- Holds a dome lidar on the front of a humanoid's waist, looking forward.
- Datum: middle of the torso base's flat front face, level with the waist joint; x right, y forward, z up.
- Base: two M4 threads at x ±44, z 22.
- Lidar: 62 mm square and 22 mm deep, with a dome in front, 230 g. Its centre is at z 48. Four M3 threads in its back, 5.5 mm deep, at x ±24, z 30 and 66.
- The lidar's underside needs a guard against knocks, which must not cover the dome.
- Indoors, 30 a year, without a mould.

The lidar is screwed from behind and the base from in front, so one plate between them can take both. I print it in nylon powder, where plate and guard come out as one piece.

The plate is 9 mm thick. At the base it is 104 mm wide, so that the M4 heads lie beside the lidar; higher up it narrows to 68 mm behind the lidar. The four M3 heads are sunk 3.5 mm into its back, so that it lies flat on the base. An M3 × 10 screw then enters the lidar by 4.5 mm, short of the thread's end. The lidar goes on first, and the pair is screwed to the base.

Below it a chin, 74 mm wide, stands out 34.8 mm from the base, measured at its rounded edge. That is 3.8 mm beyond the lidar's square body, and the chin's top stays at least 2 mm below it, clear of the dome.

CAD program (build123d, mm):

```python
"""Lidar mount. On the base's front face, with a chin below the lidar."""

import math
from build123d import *

METRIC = {2: (0.4, 2.4, 3.8, 4.4, 1.5), 2.5: (0.45, 2.9, 4.5, 5.2, 2), 3: (0.5, 3.4, 5.5, 6.2, 2.5), 4: (0.7, 4.5, 7, 7.6, 3),
          5: (0.8, 5.5, 8.5, 9.5, 4), 6: (1, 6.6, 10, 11, 5), 8: (1.25, 9, 13, 14.5, 6)}
TRAY_SCREWS = ((-44, 22), (44, 22))
LIDAR_H = 48


def outline(*corners):
    """A face through corners (u, v) or (u, v, radius)."""
    points, ends, edges = [Vector(c[0], c[1]) for c in corners], [], []
    for k, corner in enumerate(corners):
        here = points[k]
        back, on = (points[k - 1] - here).normalized(), (points[(k + 1) % len(points)] - here).normalized()
        radius, half = corner[2] if len(corner) > 2 else 0, math.acos(max(-1, min(1, back.dot(on)))) / 2
        run = radius / math.tan(half)
        ends.append((here + back * run, here + (back + on).normalized() * (radius / math.sin(half) - radius), here + on * run))
    for k, (start, middle, end) in enumerate(ends):
        if (end - start).length > 1e-6:
            edges.append(Edge.make_three_point_arc(start, middle, end))
        if (ends[(k + 1) % len(ends)][0] - end).length > 1e-6:
            edges.append(Edge.make_line(end, ends[(k + 1) % len(ends)][0]))
    return Face(Wire(edges))


def both_sides(half):
    """A right half's corners, followed by their mirror images."""
    return [*half, *((-c[0], *c[1:]) for c in reversed(half))]


def along_x(sketch, x0, x1, mode=Mode.ADD):
    """Extrudes a sketch drawn in y and z."""
    extrude(Plane.YZ.offset(x0) * sketch, x1 - x0, dir=(1, 0, 0), mode=mode)


def along_y(sketch, y0, y1, mode=Mode.ADD):
    """Extrudes a sketch drawn in x and z."""
    extrude(Plane.XZ.offset(-y0) * sketch, y1 - y0, dir=(0, 1, 0), mode=mode)


CUT = Mode.SUBTRACT
UP, DOWN, FORE, AFT, RIGHT, LEFT = (Vector(v) for v in ((0, 0, 1), (0, 0, -1), (0, 1, 0), (0, -1, 0), (1, 0, 0), (-1, 0, 0)))


def facing(at, out, x=None):
    """A place whose z points along out: a screw's head, or a hole's mouth."""
    return Plane(origin=at, x_dir=x, z_dir=out).location


def bored(places, d, depth):
    with Locations(*places):
        Cylinder(d / 2, depth, align=(Align.CENTER, Align.CENTER, Align.MAX), mode=CUT)


def cleared(places, thread, depth, sunk=0):
    bored(places, METRIC[thread][1], depth)
    if sunk:
        bored(places, METRIC[thread][3], sunk)


def on_back(points, y, out=AFT):
    return [facing((x, y, h), out) for x, h in points]


LIDAR_SCREWS = [(x, h) for x in (-24, 24) for h in (-18, 18)]

with BuildPart() as mount:
    along_y(outline(*both_sides([(52, 6, 3), (52, 32, 4), (34, 50, 6), (34, LIDAR_H + 32, 5)])), 0, 9)
    along_x(outline((0, 6), (0, -6), (26, -6, 4), (36, 14, 2), (9, 15), (9, 6)), -37, 37)
    cleared(on_back([(x, LIDAR_H + h) for x, h in LIDAR_SCREWS], 0), 3, 9, 3.5)
    cleared(on_back(TRAY_SCREWS, 9, FORE), 4, 9)

result = mount.part
```
